An upright mast on a backpack tool support turns by hand in a blind socket of glass-filled nylon, and this piece carries it on the socket's floor. Taking the floor as datum, the aluminium foot of the mast must stand 2 mm above it, so that a groove in the foot meets its retaining screw. The foot is 25.4 mm in diameter with a 12 mm bore right through; the socket is 25.7 mm wide at the floor and has a 6 mm drain hole in its centre. The load is 81 N downward, 145 N in a proof test, with slow turning. Rain runs down inside, and must get out. The piece has to come out with the mast whenever that is lifted. Yearly need: 1,000.

Acetal slides well on nylon, takes up little water and needs no grease that would hold grit. The disc is 25 mm in diameter, which leaves 0.35 mm all round in the socket, and 2 mm thick, as the groove's height demands.

Inside its 0.5 mm edge chamfer and round the drain, about 424 mm² bears on the floor. The proof load gives 145 / 424 = 0.34 MPa, so wear should be slow. With a friction of 0.2 the drag is 81 N × 0.2 × 8.4 mm = 0.14 N m, hardly felt at the hands.

A stem of 12.1 mm, 14 mm long, presses into the foot's 12 mm bore and keeps the washer on the mast. Its tip has a 1 mm lead-in. A 6 mm hole runs through stem and disc to the drain.

It is turned and drilled from rod in one chucking, then faced.

CAD program (build123d, mm):

```python
"""Thrust washer. It stays on the mast when that is taken out"""

from build123d import *

DRAIN_D = 6
THRUST_D, THRUST_T, THRUST_STEM_D, THRUST_STEM_L = 25, 2, 12.1, 14  # its stem is pressed into the mast's foot
LEAD_IN = 0.5
SPIGOT_LEAD = 1
UP = (Align.CENTER, Align.CENTER, Align.MIN)

with BuildPart() as washer:
    Cylinder(THRUST_D / 2, THRUST_T, align=UP)
    Cylinder(THRUST_STEM_D / 2, THRUST_T + THRUST_STEM_L, align=UP)
    ends = washer.edges().filter_by(GeomType.CIRCLE).sort_by(Axis.Z)
    chamfer(ends[-1], SPIGOT_LEAD)
    chamfer(ends[0], LEAD_IN)
    Cylinder(DRAIN_D / 2, THRUST_T + THRUST_STEM_L, align=UP, mode=Mode.SUBTRACT)

result = washer.part
```
